This plate is one of two sides of a log grapple's body, needed 200 times a year; logs are squeezed against its lower edge, which has to bite wet bark. From a point midway between the jaw pivots, it holds pivot bosses with 70 mm spigots 225 mm to each side and corner blocks whose undersides lie 153 up, whose inner ends are 110 out and whose faced tops, 183 up, alone carry the rotator, while a 48 mm jaw tube swings round each pivot at 80.5 mm radius. A motor 87 across, its axis 40 in front of the plate's outer face and its end 26 up, cuts into the plate's plane, as do its valve block, 28 to each side and 76 to 144 up, and its mounting pad, 73 to each side and 169 to 183 up; a caught jaw pulls the pivots apart with 75 kN in this plate.

The lower edge is a tool, so I cut the plate from 10 mm wear steel of 450 HB and let the edge itself be the teeth: 13 tips at 23 mm pitch, 13 high, 85 mm below the pivots. Laser cutting makes them with the rest of the outline. The price is preheating for every weld.

Round each boss the plate forms an eye of 48 mm radius. That leaves 13 mm of plate outside the hole and 8.5 mm to the swinging tube.

The motor and its valve need a 68 mm slot down to 17 mm above the pivots, and the pad a notch 150 wide at the top. I take that width down to 75 mm up, so that the valve's cartridges, which reach 56 mm left and lie only 9 mm behind the plate, stay clear of it as the motor is lowered in. Under the slot 89 mm of depth remains. There 75 kN gives 85 MPa of tension and, being 27.5 mm off centre, 157 of bending: about 240 MPa in all. Radii of 12 ease the notch's corners.

The part in build123d (millimetres):

```python
"""Front side plate. Its y points up, the origin lies 323 mm below the point midway between the pivots, and the outer face is at z = 10."""

import math
from build123d import *

PIVOT_X, PIVOT_Z = 225, 323
SLIP = 0.15  # gap where one welded piece passes through another
BODY_TOP = 506
SIDE_T = 10
SHOULDER_X, SLOPE = 147, 62  # the sloped ends of the side plates
SIDE_CHIN = [(200, 289), (168, 259)]  # clears the jaw's tube when shut
SIDE_EYE_R, SIDE_BLEND_R = 48, 12  # the plate goes all round each pivot
TEETH, TOOTH_PITCH, TOOTH_TIP_Z, TOOTH_H = 13, 23, 238, 13
MOTOR_NOTCH = [(75, 398), (34, 340)]  # half width and floor
BOSS_SPIGOT = 70
BLOCK_H = 30
BLOCK_X = 110
SIDE_TOP = BODY_TOP - 1  # the rotator bears on the four faced blocks alone


def slope_x(z):
    return SHOULDER_X + (BODY_TOP - z) / math.tan(math.radians(SLOPE))


def side_outline():
    seat, pivot = BODY_TOP - BLOCK_H, Vector(PIVOT_X, PIVOT_Z)
    teeth = [(k * TOOTH_PITCH / 2, TOOTH_TIP_Z + k % 2 * TOOTH_H) for k in range(TEETH)]
    with BuildSketch() as sketch:
        Polygon(*teeth, *SIDE_CHIN[::-1], (slope_x(PIVOT_Z), PIVOT_Z), (slope_x(seat), seat), (BLOCK_X, seat), (BLOCK_X, SIDE_TOP), (0, SIDE_TOP), align=None)
        with Locations(pivot):
            Circle(SIDE_EYE_R)
        fillet([v for v in sketch.vertices() if abs((Vector(v) - pivot).length - SIDE_EYE_R) < 1e-4 and v.X < PIVOT_X], SIDE_BLEND_R)
        with Locations(pivot):
            Circle(BOSS_SPIGOT / 2 + SLIP, mode=Mode.SUBTRACT)
        mirror(about=Plane.YZ)
    return sketch.sketch


with BuildPart() as part:
    with BuildSketch():
        add(side_outline())
        for half, floor in MOTOR_NOTCH:
            with Locations((0, floor)):
                RectangleRounded(2 * half, BODY_TOP, SIDE_BLEND_R, align=(Align.CENTER, Align.MIN), mode=Mode.SUBTRACT)
    extrude(amount=SIDE_T)

result = part.part
```
